The right flank of a laser cutter's frame, 3,245 mm long, needs a cover that also supports a cable shelf. Heights are from the floor, lengths from the frame's rear end, and distances outward from the frame's side face. The frame has M5 threads at height 657 mm, at 47 mm and every 525 mm up to 3,197 mm, and at height 136 mm, at 472.5, 952.5, 1,432.5, 2,015, 2,495 and 2,975 mm, each placed within about 0.7 mm. The shelf is welded to a face 50 mm out, between heights 158 and 268 mm, and bears a few kilograms of drag chain and hoses. A cable cover takes 4.2 mm tapping screws in that face at height 338 mm, at 1,535, 2,085, 2,635 and 3,185 mm. Above 655 mm a gantry passes 10 mm out. People lean on it. Yearly need: 150.

The shelf wants a face 50 mm out, while the screws lie on the frame itself and the gantry sweeps close above. One folded panel meets all three. From the bottom it has a lip on the frame, a step out, a tall wall, a step back in at 626 mm and an upper lip that ends at 668 mm. Only that lip and the screw heads reach into the gantry's zone, and they stay well within 10 mm.

Sheet of 2 mm DC01 is cut by laser and bent four times. The two steps stiffen the long wall against a leaning person, so no ribs are needed. The bends have an inside radius of 6 mm, as a wide die gives over this length. The panel is 3,244 mm long, 0.5 mm short of the frame at each end.

Screw holes are 6.6 mm for M5, which allows 0.8 mm of error each way and still lies under a 9.5 mm head. Four 3.3 mm pilot holes take the cover's tapping screws.

The part in FreeCAD (millimetres):

```python
"""Right skin. x runs forward, with the frame's rear end at 105; y runs outward, with the frame's side face at 740; z runs up from the floor."""

import FreeCAD as App
import Part
from FreeCAD import Vector
import math

SHEET = 2
LONG_BEND = 6  # inside radius of the full-length panels, air-bent on a wide die
CLEAR = {3: 3.4, 4: 4.5, 5: 5.5, 6: 6.6, 8: 9}
PILOT = 3.3  # for 4.2 tapping screws
TUBE = 80
TUBE_H = 160
REAR = 105
FRONT = 3350
RIGHT = 790
SKIRT_Z = 150
LEDGE_Z = 626
BED_HALF = 660
SIDE = BED_HALF + TUBE
LEG_X = (REAR + TUBE_H / 2, 1930, FRONT - TUBE_H / 2)
SKIN_SCREW_X, SKIN_SCREW_Z = [152 + 525 * k for k in range(7)], (136, 657)
SILL_SCREWS = (-480, 0, 480)
SKIRT_SCREW_X = [(a + b) / 2 + x for a, b in zip(LEG_X, LEG_X[1:]) for x in SILL_SCREWS]
COVER_SCREW_X = (1640, 2190, 2740, 3290)
COVER_SCREW_Z = (250, 338)
AHEAD = Vector(1, 0, 0)
TO_RIGHT = Vector(0, 1, 0)


def slab(a, b, corners):
    """A right-angled outline extruded from a to b; a corner's third number is its radius. The last corner is sharp."""
    points = [Vector(a, c[0], c[1]) for c in corners]
    edges = []
    at = points[-1]
    for before, p, after, c in zip(points[-1:] + points[:-1], points, points[1:] + points[:1], corners):
        r = c[2]
        u, v = (before - p).normalize(), (after - p).normalize()
        start, end = p + u * r, p + v * r
        edges.append(Part.LineSegment(at, start).toShape())
        if r:
            middle = p + (u + v) * (r * (1 - math.sqrt(0.5)))
            edges.append(Part.Arc(start, middle, end).toShape())
        at = end
    return Part.Face(Part.Wire(edges)).extrude(AHEAD * (b - a))


def holes(a, b, d, spots):
    return [Part.makeCylinder(d / 2, b - a, Vector(x, a, z), TO_RIGHT) for x, z in spots]


def folded(a, b, line, t=SHEET):
    """Sheet that lies to the left of a line. Bends have an inside radius of t, or the corner's third number."""
    ways = [Vector(0, q[0] - p[0], q[1] - p[1]).normalize() for p, q in zip(line, line[1:])]
    near, far = [], []
    for p, u, v in zip(line, [ways[0], *ways], [*ways, ways[-1]]):
        out, turn, r = (u + v) * (t / (1 + u.dot(v))), round(u.cross(v).x, 6), p[2] if p[2:] else t
        near.append((p[0], p[1], (r + t * (turn > 0)) * bool(turn)))
        far.append((p[0] - out.z, p[1] + out.y, (r + t * (turn < 0)) * bool(turn)))
    return slab(a, b, near + far[::-1])


lip = SIDE + SHEET
line = [
    (lip, SKIN_SCREW_Z[0] - 12),
    (lip, SKIRT_Z, LONG_BEND),
    (RIGHT, SKIRT_Z, LONG_BEND),
    (RIGHT, LEDGE_Z, LONG_BEND),
    (lip, LEDGE_Z, LONG_BEND),
    (lip, SKIN_SCREW_Z[1] + 11),
]
part = folded(REAR + 0.5, FRONT - 0.5, line)
screws = holes(SIDE, lip, CLEAR[6], [(x, SKIN_SCREW_Z[1]) for x in SKIN_SCREW_X] + [(x, SKIN_SCREW_Z[0]) for x in SKIRT_SCREW_X])
screws += holes(RIGHT - SHEET, RIGHT, PILOT, [(x, COVER_SCREW_Z[1]) for x in COVER_SCREW_X])

result = part.cut(screws)
Part.show(result)
```
